Here is the shaft for a flooded thruster motor with an outer rotor. Measure from the front face of the rotor plate, positive aft, in mm.

The aluminium plate has a 5.00 bore, 8 long. In front of it the propeller hub has a 5.2 bore, from -3 to 0, and needs centring. Two plastic bushes of 5.00 bore stand at 8.1 to 13.1 and 39.5 to 44.5. Behind them a collar of 5.00 bore sits at 44.7 to 51.7, with an M3 set screw at 48.2; its position sets the end play.

The propeller is screwed to the plate, so motor torque does not pass through the shaft. The shaft carries 39 N of thrust from plate to collar and less than 0.05 N m of bush drag, at 3,500 rpm. The bushes run in salt water, often with sand. Quantity: 60,000 a year.

Salt water reaches every surface, so the shaft is stainless 316, turned from bar, with its journal ground for the plastic bushes.

It is 56.5 mm long and has two diameters. The front 11.5 mm is 5.02 mm, a press fit of 0.02 mm in the plate. Its plain end goes in first and centres the plate; a groove divides it from a short knurled length that grips against thrust and bush drag. Retaining compound seals the joint, because salt water between stainless and aluminium would eat away the plate's bore. The shaft stands 3.5 mm out in front, which centres the propeller hub.

From the plate aft it is 4.97 mm, which leaves 0.03 mm in the bushes and lets the collar slide on. Both ends have a 0.4 mm chamfer.

A flat 0.4 mm deep takes the set screw, so that its mark cannot jam the collar or score a bush when the shaft is withdrawn. The flat is 5 mm long, more than the screw needs, so the collar can be moved to set the end play.

The part in OpenSCAD (millimetres):

```openscad
// Rotor shaft, along z with aft upward; the rotor plate's front face is at z = 30.5. Its plain end centres it in the plate,
// and a knurl behind the groove, drawn plain here, grips against thrust and bush drag.

$fn = 96;

PLATE_END = 38.5;
SHAFT_PRESS = 0.02;
SHAFT_D = 5;
SHAFT_RUN = 4.97;
SHAFT_Z = 27;
SHAFT_END = 83.5;
SHAFT_GROOVE = [4.4, 34.5, 35.5];  // the groove's diameter and its two ends
COLLAR_Z = 75.2;
COLLAR_L = 7;
FLAT_DEEP = 0.4;
FLAT_W = 5;

seat = (SHAFT_D + SHAFT_PRESS) / 2;
run = SHAFT_RUN / 2;
flat = COLLAR_Z + COLLAR_L / 2;
neck = SHAFT_GROOVE[0];
start = SHAFT_GROOVE[1];
end = SHAFT_GROOVE[2];

module block(x0, x1, y0, y1, z0, z1) {
    translate([min(x0, x1), min(y0, y1), min(z0, z1)])
        cube([abs(x1 - x0), abs(y1 - y0), abs(z1 - z0)]);
}

module shaft() {
    difference() {
        rotate_extrude()
            polygon([
                [0, SHAFT_Z], [seat - 0.4, SHAFT_Z], [seat, SHAFT_Z + 0.4],
                [seat, start], [neck / 2, start], [neck / 2, end], [seat, end],
                [seat, PLATE_END], [run, PLATE_END],
                [run, SHAFT_END - 0.4], [run - 0.4, SHAFT_END], [0, SHAFT_END]
            ]);
        block(run - FLAT_DEEP, 5, -5, 5, flat - FLAT_W / 2, flat + FLAT_W / 2);
    }
}

shaft();
```
